Photos leave a robot through a slot in its thin front wall and land on a tray that guests lean on. This part backs up the wall under the slot.

Datum: the middle of the slot's lower edge, on the wall's inner face.
- Wall: aluminium, 1.5 mm, painted after joining. The slot is 202 mm wide and 28 mm high, with round ends.
- The tray's 3 mm hook lies against this part. It has five 4.5 mm holes, 36 mm apart, in a row 10 mm below the slot's edge, and must come off for repair.
- The printer stands 22 mm behind the wall; tray and nuts share that gap.
- Load: 100 N down on the tray, 121 mm in front of the hook.
- Nothing may show on the outside.
- 30 a year.

A lean on the tray puts 100 x 121 = 12,100 N mm into a wall only 1.5 mm thick. The plate's task is to spread that, so I make it 260 mm wide, 29 mm past the slot at each end, and 70 mm high.

It is 3 mm 5052 aluminium, laser-cut flat and stitch-welded behind the wall, where no weld shows. Across the stud row, the plate alone would see 12,100 / 360 = 34 MPa.

Five 4 mm holes, matching the tray's row, take M4 clinch studs. The hook pries about the plate's upper edge, 10 mm above them, so each stud is pulled with about 240 N. Their heads sit on the wall side and are drawn against the plate. The 8 mm corner radii avoid sharp ends behind the thin wall.

The part in FreeCAD (millimetres):

```python
"""Sill plate. y runs up the wall from the slot's lower edge. z = 0 is the face that the tray's hook lies against, 3 mm behind the datum, and z runs out to the wall."""

import FreeCAD as App
import Part
from FreeCAD import Vector

SILL_W, SILL_H, SILL_T = 260, 70, 3  # a plate behind the wall spreads the tray's moment
STUD_PITCH = 36
STUD_DROP = 10
STUDS = [(k * STUD_PITCH, -STUD_DROP) for k in range(-2, 3)]


def holes(points, d):
    """Round holes through the plate."""
    return [Part.makeCylinder(d / 2, SILL_T + 2, Vector(x, y, -1)) for x, y in points]


plate = Part.makeBox(SILL_W, SILL_H, SILL_T, Vector(-SILL_W / 2, -SILL_H, 0))
corners = [e for e in plate.Edges if abs(e.CenterOfMass.z - SILL_T / 2) < 1e-6]
plate = plate.makeFillet(8, corners)
plate = plate.cut(holes(STUDS, 4))

result = plate
Part.show(result)
```
